In a bench wire cutter the lower V-blade hangs from a rack above the wire, and this part joins the two, rising 12.5 mm to cut, plus 1 mm either way, while an upper slide descends equally. Measured from the blades' meeting point with the blades open, it runs in a way 34 mm wide from 36 to 91.5 mm up, closed 8 mm downstream; the rack's tenon lies 53 to 63 mm up, 10.5 to 17 mm in front and 5 to 7.8 mm downstream, the rack's countersunk M3 screw sits 45.5 mm up and 12.75 mm in front, and the 16 × 1.5 mm blade ends 36.5 mm down, with M3 screws 8 mm apart at 32 mm down. The upper slide's foot, 16 mm wide, reaches 5 mm downstream and its 6 mm stop pin sits 44.5 mm up and 1 mm to the rear; 7 mm wire and falling slugs must pass, outlet rollers begin at 11.5 mm, a stall puts 4,050 N on the blade, and the yearly need is 400.

The rack is above the wire and the blade below, so the slide has to reach past the wire. I make it a channel: the upper slide's foot runs inside, and an 11 × 30 mm window lets the wire through over the whole stroke.

Beside the slug opening only two ribs of 3 × 11.5 mm remain. They carry 4,050 / 69 = 59 MPa in direct tension, before bending. The tenon presses on 6.5 × 2.8 mm of the notch, or 223 MPa, and the flanks slide all day, so I use 16MnCr5, milled, case-hardened and ground. Hardening stops above the blade's seat, which keeps its threads soft.

Slugs fall down a 60° chute, 16 mm wide. Its ramp leaves a 4 mm bridge for the blade's M3 threads, and a shoulder under the blade takes the cutting force.

The stop pin runs in a slot 35 mm long: 6 mm of pin plus 2 × 14.5 mm of travel, as both slides move.

CAD program (build123d, mm):

```python
"""Lower slide. A channel that hangs past the wire, with a window for it and a chute for the slugs, and carries the lower blade. The front rib widens under its rack."""

import math
from build123d import *

RUN = 0.05  # off a shaft or slide that runs
ROOT_R, RELIEF_R = 1, 0.5  # on the top edges of the channel's walls, and in the chute's corners
CLEAR = {3: 3.4, 4: 4.5, 5: 5.5, 6: 6.6}  # ISO 273
SUNK_HEAD = 2.24  # ISO 10642, in diameters
STROKE = 12.5
OVERTRAVEL = 1
BLADE_TRAVEL = (-OVERTRAVEL, STROKE + OVERTRAVEL)
BLADE_W = 16
BLADE_T = 1.5
BLADE_L = 25
BLADE_OPEN = 11.5
BLADE_SCREW = 20.5
BLADE_SCREW_PITCH = 8
BLOCK_X = (-47, 8)
BLOCK_Z = (36, 96)
WAY_W = 34
WAY_TOP = 91.5
WEB_X = 5
SLIDE_R = 1.5
RACK_CORNER = 2.5
LOWER_BACK_X, LOWER_W, LOWER_Z, LOWER_STEP_Z, LOWER_WINDOW, LOWER_WINDOW_Z, LOWER_WINDOW_R = 10, 22, -40, 22, 11, (-22, 8), 3
LOWER_BLEND = 5.5
RIB_Z = (14, 28, 40.5)
CHANNEL_Z = -23.5
CHANNEL_R = 3.5
CHANNEL_ROOT = 0.7
CHUTE_TOP, CHUTE_X, CHUTE_ANGLE = -6, (0.5, 4), 60  # the slugs' way down, downstream of the lower blade
SLIDE_TOP = WAY_TOP - 2 * OVERTRAVEL  # neither slide ever meets the top of the way
FRONT_RACK_Z = (41.5, SLIDE_TOP - STROKE)
SLIDE_PIN = (6, 16)
SLIDE_PIN_AT = (1, 44.5)
SLIDE_SLOT = 6.5
TENON_Y = -10.5
TENON_Z = (53, 63)
TENON_ROOM = 1.5
RACK_SCREW_AT = (-12.75, 45.5)


def facing(x_dir, z_dir):
    def place(x, y, z, spin=0):
        return Location(Plane((x, y, z), x_dir, z_dir)) * Rot(0, 0, spin)
    return place


left, right = facing((0, -1, 0), (-1, 0, 0)), facing((0, 1, 0), (1, 0, 0))


def span(size, middle=0):
    return middle - size / 2, middle + size / 2


def mid(ends):
    return (ends[0] + ends[1]) / 2


def size(ends):
    return abs(ends[1] - ends[0])


CUT = Mode.SUBTRACT
BELOW = (Align.CENTER, Align.CENTER, Align.MAX)


def drill(places, diameter, depth):
    with Locations(*places):
        Cylinder(diameter / 2, depth, align=BELOW, mode=CUT)


def countersink(places, thread, depth):
    with Locations(*places):
        CounterSinkHole(CLEAR[thread] / 2, SUNK_HEAD * thread / 2, depth, 90)


def pocket(places, width, height, radius, depth):
    with BuildSketch(*places) as outline:
        RectangleRounded(width, height, radius)
    extrude(outline.sketch, amount=-depth, mode=CUT)


def slot(places, length, width, depth):
    with BuildSketch(*places) as outline:
        SlotOverall(length, width)
    extrude(outline.sketch, amount=-depth, mode=CUT)


def chamfer_rack_ends(slide):
    """The top corners clear the way's round ones."""
    chamfer([e for e in slide.edges().filter_by(Axis.X).group_by(Axis.Z)[-1] if abs(e.center().Y) > WAY_W / 2 - 1], RACK_CORNER)


def upper_slide_room():
    """The channel for the upper slide's foot; it opens behind for the rear rack, and above for the front rack."""
    wall, top = BLADE_W / 2, BLOCK_Z[1]
    with BuildPart() as room:
        with BuildSketch(Plane.YZ.offset(-BLADE_T)) as outline:
            Polygon((-wall, CHANNEL_Z), (wall, CHANNEL_Z), (wall, LOWER_STEP_Z), (WAY_W, LOWER_STEP_Z), (WAY_W, top), (-WAY_W, top),
                    (-WAY_W, RIB_Z[2]), (-wall, RIB_Z[2]), align=None)
            fillet([v for v in outline.vertices() if v.Y > 0], ROOT_R)
            fillet(outline.vertices().group_by(Axis.Y)[0], CHANNEL_R)
        extrude(amount=BLADE_T + WEB_X)
        fillet(room.faces().sort_by(Axis.X)[-1].edges(), CHANNEL_ROOT)
    return room.part


def slug_chute():
    """Open downstream and below, over a steep ramp that leaves a bridge for the blade's screws."""
    slope, behind, below = math.tan(math.radians(CHUTE_ANGLE)), LOWER_BACK_X + 1, LOWER_Z - 1
    head, foot = ((x, CHANNEL_Z - (x - CHUTE_X[0]) * slope) for x in (-BLADE_T - 1, CHUTE_X[1]))
    with BuildPart() as chute:
        with BuildSketch(Plane.XZ):
            Polygon(head, foot, (foot[0], below), (behind, below), (behind, head[1]), align=None)
        extrude(amount=BLADE_W / 2, both=True)
        fillet([e for e in chute.edges().filter_by(Plane.XZ) if e.bounding_box().max.X < LOWER_BACK_X], RELIEF_R)
    return chute.part


heel, half, edge, top = -BLADE_OPEN - BLADE_L, LOWER_W / 2, (WAY_W - RUN) / 2, FRONT_RACK_Z[1]
with BuildPart() as slide:
    with BuildSketch(Plane.YZ.offset(-BLADE_T)) as outline:
        Polygon((-half, LOWER_Z), (half, LOWER_Z), (half, BLOCK_Z[0]), (edge, BLOCK_Z[0]), (edge, top), (-edge, top),
                (-edge, RIB_Z[1]), (-half, RIB_Z[0]), align=None)
        fillet([v for v in outline.vertices() if v.Y > 0 and abs(v.X) < edge - 1], LOWER_BLEND)
    extrude(amount=BLADE_T + LOWER_BACK_X)
    chamfer_rack_ends(slide)
    with BuildSketch(Plane.XZ):  # the side where the way is closed
        with Locations((BLOCK_X[1] - RUN, LOWER_STEP_Z)):
            RectangleRounded(LOWER_BACK_X, top, CHANNEL_ROOT, align=Align.MIN)
    extrude(amount=edge, both=True, mode=CUT)
    add(upper_slide_room(), mode=CUT)
    pocket([left(-BLADE_T, 0, heel / 2)], BLADE_W, -heel, SLIDE_R, BLADE_T)  # the blade's seat
    pocket([right(LOWER_BACK_X, 0, mid(LOWER_WINDOW_Z))], LOWER_WINDOW, size(LOWER_WINDOW_Z), LOWER_WINDOW_R, LOWER_BACK_X - WEB_X)
    pocket([right(LOWER_BACK_X, 0, mid((CHANNEL_Z, CHUTE_TOP)))], BLADE_W, CHUTE_TOP - CHANNEL_Z, CHANNEL_R, LOWER_BACK_X)
    add(slug_chute(), mode=CUT)
    drill([left(0, y, -BLADE_OPEN - BLADE_SCREW) for y in span(BLADE_SCREW_PITCH)], 3, LOWER_BACK_X)
    pocket([right(BLOCK_X[1], -edge, mid(TENON_Z))], 2 * (edge + TENON_Y + TENON_ROOM), size(TENON_Z), SLIDE_R, BLOCK_X[1] - WEB_X)
    countersink([right(BLOCK_X[1] - RUN, *RACK_SCREW_AT)], 3, BLOCK_X[1] - WEB_X)
    slot([right(LOWER_BACK_X, SLIDE_PIN_AT[0], SLIDE_PIN_AT[1] - STROKE, 90)], 2 * size(BLADE_TRAVEL) + SLIDE_PIN[0], SLIDE_SLOT, LOWER_BACK_X - WEB_X)

result = slide.part
```
